Flight electronics on a hoverbike sit in an open-topped plastic case, 240 × 170 mm outside with 8 mm corners and 3 mm walls, and this cover closes it and clamps its cables. From the case's centre, screw posts for 2.9 mm tapping screws stand at ±113 and ±78 mm; at the rear, fifteen cables lie between two rubber strips 190 mm long and 4 mm thick, centred 87 mm back in a housing that reaches 91 mm back and is open 180 mm wide at the top, and the strips' upper edge lies 4 mm below the rim until it is pressed down by about 1.5 mm. Cables inside come within 12 mm of the rim, the halls are dry, and two covers are made a year.

Closing the case and gripping the cables can be one action, if the cover itself presses the rubber. A tongue under the rear edge reaches into the cable housing. Its 4 mm groove straddles the strips, and the groove's floor lies 5.5 mm below the rim, so the screws squeeze the rubber by 1.5 mm near its ends. The tongue is 179.4 mm long for the 180 mm opening. An eave 6 mm beyond the case's rear face covers the housing.

Printed PA12 makes tongue, groove and ribs in one piece without a mould. The plate is 4 mm thick. Ribs 2 mm wide and 6 mm deep, at 40 mm pitch both ways, stiffen it and stay above the cables. A rim 3 mm deep locates the cover inside the walls with 0.3 mm of play per side, and is cut away at the screw posts. Four 3.4 mm holes take the screws.

In the middle, plate, ribs and tongue alone would be too soft for the rubber. Squeezed by 1.5 mm over the strips' joint height of 20 mm, rubber of 3.5 MPa pushes back with 3.5 × 1.5/20 × 180 × 4 = 190 N; on the 226 mm between the rear screws that would bow the whole section (about 3900 mm⁴, PA12 at 1700 MPa) by 5 mm, so the cover would give way before the rubber does, rise by more than 1 mm and hardly grip the middle cables. A beam 8 mm wide therefore stands 40 mm high on the cover, over the tongue. From the groove's floor to the beam's top the section is 49.5 mm deep and has 8 × 49.5³/12 = 81 000 mm⁴, so it bows by only about 0.25 mm under the same load. The middle cables keep about 1.25 mm of squeeze, and 1 mm if creep doubles the bow. The beam adds 70 g, and it ends 3 mm short of the rear screws' axes, so that a driver passes.

The model, in build123d:

```python
"""Case lid."""

from build123d import *

PRINT_WALL = 3
CASE_W = 240
CASE_D = 170
CASE_H = 50
CASE_R = 8
CASE_LID_T = 4
LID_RIBS = 40
CASE_SCREWS = [(x, y) for x in (113, -113) for y in (78, -78)]
ENTRY_Z, ENTRY_W, ENTRY_H, ENTRY_T = 36, 190, 10, 4  # the cables' height above the case's underside; length, height and thickness of one of the two rubber strips
ENTRY_LIP = 2
ENTRY_LAP = 5
ENTRY_SQUEEZE = 1.5
BEAM_L, BEAM_H = 220, 40  # on the plate, over the tongue; its ends leave room for a driver on the rear screws
ENTRY_Y = -(CASE_D + ENTRY_T) / 2
LOW = (Align.CENTER, Align.CENTER, Align.MIN)
HIGH = (Align.CENTER, Align.CENTER, Align.MAX)


def circles(plane, d, places):
    with BuildSketch(plane) as holes:
        with Locations(*places):
            Circle(d / 2)
    return holes.sketch


with BuildPart() as part:
    with BuildSketch():
        RectangleRounded(CASE_W, CASE_D, CASE_R)
    extrude(amount=CASE_LID_T)
    fillet(part.edges().group_by(Axis.Z)[-1], 2.5)
    with BuildSketch():
        RectangleRounded(CASE_W - 2 * PRINT_WALL - 0.6, CASE_D - 2 * PRINT_WALL - 0.6, 5)
        RectangleRounded(CASE_W - 4 * PRINT_WALL, CASE_D - 4 * PRINT_WALL, 3, mode=Mode.SUBTRACT)
        with Locations(*CASE_SCREWS):
            Rectangle(12, 12, mode=Mode.SUBTRACT)
    extrude(amount=-3)
    with BuildSketch():
        with GridLocations(LID_RIBS, 0, 5, 1):
            Rectangle(2, CASE_D - 4 * PRINT_WALL)
        with GridLocations(0, LID_RIBS, 1, 3):
            Rectangle(CASE_W - 4 * PRINT_WALL, 2)
    extrude(amount=-6)
    extrude(circles(Plane.XY, 3.4, CASE_SCREWS), CASE_LID_T, mode=Mode.SUBTRACT)
    # An eave over the cable entry, and under it a grooved tongue that squeezes the two strips onto the cables.
    # The beam above the tongue keeps the cover from bowing between the rear screws.
    reach = CASE_H - ENTRY_Z - ENTRY_H + ENTRY_SQUEEZE
    with Locations((0, ENTRY_Y + PRINT_WALL / 2)):
        Box(ENTRY_W + 2 * PRINT_WALL, ENTRY_T + 2 * ENTRY_LIP + PRINT_WALL, CASE_LID_T, align=LOW)
    with Locations((0, ENTRY_Y)):
        Box(ENTRY_W - 2 * ENTRY_LAP - 0.6, ENTRY_T + 2 * ENTRY_LIP, reach + 3, align=HIGH)
        Box(BEAM_L, ENTRY_T + 2 * ENTRY_LIP, CASE_LID_T + BEAM_H, align=LOW)
    with Locations((0, ENTRY_Y, -reach)):
        Box(ENTRY_W, ENTRY_T, 3, align=HIGH, mode=Mode.SUBTRACT)

result = part.part
```
